Round the propeller of a pool robot's pump, water has to be led in from the sides and out through the tail with little swirl. Measured along the shaft from the motor box's flat cover, a locating ring 80.1 mm across stands 3 mm high, a seal housing 28 mm across ends at 14.5 mm, four screw bosses 7.4 mm across, 39 mm to either side of the axis and 20 mm above and below it, end at 7 mm, and the three-bladed propeller, 78 mm across with a 22 mm hub, runs from 22 to 40 mm; the tail wall crosses the axis at 73 mm, tilted 25° from square, with an oval opening about 86 mm wide and 97 mm high, and a grille outside it can press the part home. Flow is at least 14 m³/h of chlorinated water, and the yearly number is 30,000.

I make it one ASA moulding: a tube of 80 mm bore, which leaves the propeller about 1 mm of tip gap. Its foot slips over the locating ring, its far end is cut off along the slope of the tail wall, and the grille traps it, so it needs no screws.

Water enters below the propeller, between four legs 12 mm wide. The openings are 22 mm high, 19 mm of it above the ring, and the four screw bosses stand 4 mm higher than the ring, which leaves about 203 x 19 - 4 x 7.4 x 4 = 3,700 mm² against 4,400 mm² through the propeller. That is slightly tighter, but making them taller would uncover the blade tips.

Behind the propeller seven straight vanes, 7.5 mm long, take out some of the swirl and carry a 22 mm ring in line with the propeller's hub. Seven and three have no common factor, so the blades never pass several vanes at once. The bore opens slightly both ways from the foot of the vanes, where the mould's two cores meet.

CAD program (build123d, mm):

```python
"""Flow guide. z runs along the pump's shaft toward the tail; the face of the motor box's flat cover lies at z = 4."""

import math
from build123d import *

WHEEL_R = 102.5
WHEELBASE = 275
REAR_AXLE = (WHEELBASE / 2, WHEEL_R)
MODULE = 2
RING_TEETH = 84
PINION_TEETH = 18
PINION_DROP = 28
PINION_CENTRES = MODULE * (RING_TEETH - PINION_TEETH) / 2
DRIVE = (REAR_AXLE[0] - PINION_CENTRES * math.cos(math.radians(PINION_DROP)), WHEEL_R - PINION_CENTRES * math.sin(math.radians(PINION_DROP)))
DRAFT = 0.6
RAMP = 25
CHASSIS_TAIL_Y = 184
PUMP_TILT = RAMP
DRIVE_IN_BLOCK = (50, -62)
BLOCK_COVER_T = 4
PROPELLER_D = 78
PROPELLER_Z = (26, 44)
PROPELLER_HUB_D = 22
GUIDE_BORE, GUIDE_WALL, GUIDE_VANES, GUIDE_LEGS = PROPELLER_D + 2, 2.4, 7, 4
SIDE = Plane.YZ  # outlines in y, z; offsets are x
REAR = Plane(origin=(0, 0, 0), x_dir=(1, 0, 0), z_dir=(0, -1, 0))  # outlines in x, z; offsets are -y
UP = (0, 0, 1)


def tan(degrees):
    return math.tan(math.radians(degrees))


def polar(r, degrees):
    return r * math.cos(math.radians(degrees)), r * math.sin(math.radians(degrees))


def rectangle(u0, u1, v0, v1, r=0):
    return [(u0, v0, r), (u1, v0, r), (u1, v1, r), (u0, v1, r)]


def corners(points):
    """Each corner with the one before and after it, and its radius."""
    spots = [Vector(p[0], p[1]) for p in points]
    return [(spots[k - 1], spots[k], spots[(k + 1) % len(spots)], p[2] if len(p) > 2 else 0) for k, p in enumerate(points)]


def inset(points, distance):
    """The outline moved inward, with its radii."""
    sense = math.copysign(1, sum(a.cross(b).Z for a, b, _, _ in corners(points)))
    out = []
    for a, b, c, r in corners(points):
        d0, d1 = (b - a).normalized(), (c - b).normalized()
        spot = b + Vector(-d0.Y - d1.Y, d0.X + d1.X) * (sense * distance / (1 + d0.dot(d1)))
        out.append((spot.X, spot.Y, r and max(r - math.copysign(1, d0.cross(d1).Z) * sense * distance, 0.4)))
    return out


def outline(points, plane=Plane.XY):
    """A closed wire through corners (u, v) or (u, v, radius)."""
    edges, ends = [], []
    for a, b, c, r in corners(points):
        d0, d1 = (b - a).normalized(), (c - b).normalized()
        half = math.acos(max(-1, min(1, d0.dot(d1)))) / 2
        reach = min(r * math.tan(half), 0.48 * (b - a).length, 0.48 * (c - b).length)
        ends.append((b - d0 * reach, b + d1 * reach, b + (d1 - d0).normalized() * reach * math.tan(half / 2) if reach > 1e-6 else None))
    for (start, end, middle), (following, _, _) in zip(ends, ends[1:] + ends[:1]):
        if middle is not None:
            edges.append(Edge.make_three_point_arc(*(plane.from_local_coords(p) for p in (start, middle, end))))
        edges.append(Edge.make_line(plane.from_local_coords(end), plane.from_local_coords(following)))
    return Wire(edges)


def stack(levels, plane=Plane.XY):
    """A solid with straight flanks through outlines at heights: [(height, outline), ...]."""
    return Solid.make_loft([outline(points, plane.offset(h)) for h, points in levels], ruled=True)


def prism(points, start, end, plane=Plane.XY, draft=0):
    """An outline drawn from start to end; with draft it narrows toward the end."""
    if draft:
        return stack([(start, inset(points, 0)), (end, inset(points, abs(end - start) * tan(draft)))], plane)
    return Solid.extrude(Face(outline(points, plane.offset(start))), plane.z_dir * (end - start))


def block(x0, x1, y0, y1, z0, z1):
    return prism(rectangle(x0, x1, y0, y1), z0, z1)


def peg(at, way, d, length, draft=0):
    """A round pin, boss or hole; with draft it narrows along its way."""
    plane = Plane(origin=at, z_dir=way)
    return Solid.make_cone(d / 2, d / 2 - length * tan(draft), length, plane) if draft else Solid.make_cylinder(d / 2, length, plane)


def rib(x0, x1, y0, y1, root, tip):
    """A block with draft from its root to its tip."""
    return prism(rectangle(x0, x1, y0, y1), root, tip, draft=DRAFT)


def turned(profile, place=Location()):
    """A profile of (radius, z) corners revolved about z."""
    return Solid.revolve(Face(outline(profile, REAR)), 360, Axis.Z).moved(place)


def around(shape, count, start=0):
    return [shape.rotate(Axis.Z, start + 360 * k / count) for k in range(count)]


def tilted(at, degrees):
    """The plane through (y, z) that rises toward the rear."""
    return Plane(origin=(0, *at), x_dir=(1, 0, 0), z_dir=(0, *polar(1, 90 + degrees)))


BLOCK = tilted(DRIVE, PUMP_TILT - 90)
BLOCK = Plane(origin=BLOCK.from_local_coords((0, -DRIVE_IN_BLOCK[0], -DRIVE_IN_BLOCK[1])), x_dir=(1, 0, 0), z_dir=BLOCK.z_dir)
GUIDE_MOUTH, GUIDE_VANE_Z = PROPELLER_Z[0], (PROPELLER_Z[1] + 3, PROPELLER_Z[1] + 10.5)


def behind_chassis(offset=0):
    """In the guide's frame: all that lies behind the tail wall."""
    return block(-80, 80, CHASSIS_TAIL_Y + offset, 300, 60, 300).moved(BLOCK.location.inverse())


r, (low, high), lean = GUIDE_BORE / 2, GUIDE_VANE_Z, tan(0.55)
foot = BLOCK_COVER_T
tube = turned([(r + (low - foot) * lean, foot), (r + GUIDE_WALL - 0.2, foot), (r + GUIDE_WALL - 0.2 + (110 - foot) * lean, 110), (r + (110 - low) * lean, 110), (r, low)])
inlet = rib(6, 60, 6, 60, 0, GUIDE_MOUTH)
vane = prism([(-0.9, low), (0.9, low), (0.7, high), (-0.7, high)], PROPELLER_HUB_D / 2 - 1, r + 1, SIDE)
with BuildPart() as guide:
    add([tube, peg((0, 0, low), UP, PROPELLER_HUB_D, high - low, 1).cut(peg((0, 0, low), UP, PROPELLER_HUB_D - 4.4, high - low, -1)), *around(vane, GUIDE_VANES, 90)])
    add([behind_chassis(-0.1), *around(inlet, GUIDE_LEGS)], mode=Mode.SUBTRACT)

result = guide.part
```
